Inside the mouth of each outer tube of a telescopic boom, sliding pads guide the next tube at the top and both sides; another kind below carries the weight. There are 9 mm between the tubes, less a 0.6 mm shim behind the pad. The tube's wall is 6 mm thick, with two 5.5 mm holes 26 mm apart, 38 mm back from the mouth, for M5 x 12 screws from outside. The sliding tubes are painted steel, with flats at least 36 mm wide. A pane swung to one side twists the boom with 2.7 kN m, shared by eight pads. Up to 2 mm of wear must not bring metal to the surface. Grease, dust and rain are present; 900 pads a year.

Cast nylon slides on painted steel with little grease and needs no mould: I saw it from 50 x 8 mm strip into 100 mm lengths and drill two holes. With the shim, 8 mm leaves 0.4 mm of play. An eighth of the twist is 340 N m. On the narrowest flat, 36 x 100 mm, that presses about 31 MPa at the edge, against roughly 80 that the nylon stands. The screws must not come through the sliding face, so they end in brass M5 inserts, 5 mm long, set into the back through 6 mm holes. The screw tips stop 2.6 mm below the face, which leaves 0.6 mm after 2 mm of wear.

The part in build123d (millimetres):

```python
"""Mouth pad. Its back is at y = 0, its front end at z = 0."""

from build123d import *

PAD = (50, 8, 100)
PAD_SCREW_X = 13
PAD_SCREW_BACK = 38
PAD_INSERT = (5, 5)


def at(point, way):
    """For a round piece: its origin at the point, its own z along the way."""
    return Plane(point, z_dir=way).location


Y = Vector(0, 1, 0)
HANDS = (1, -1)


def drill(d, depth, point, way):
    """Cuts a round hole from a point along a way."""
    with Locations(at(point, way)):
        Cylinder(d / 2, depth, align=UPRIGHT, mode=Mode.SUBTRACT)


UPRIGHT = (Align.CENTER, Align.CENTER, Align.MIN)

w, t, length = PAD
with BuildPart() as part:
    with BuildSketch():
        Rectangle(w, t, align=(Align.CENTER, Align.MAX))
    extrude(amount=-length)
    for hand in HANDS:
        drill(PAD_INSERT[0] + 1, t, (hand * PAD_SCREW_X, 0, -PAD_SCREW_BACK), -Y)

result = part.part
```
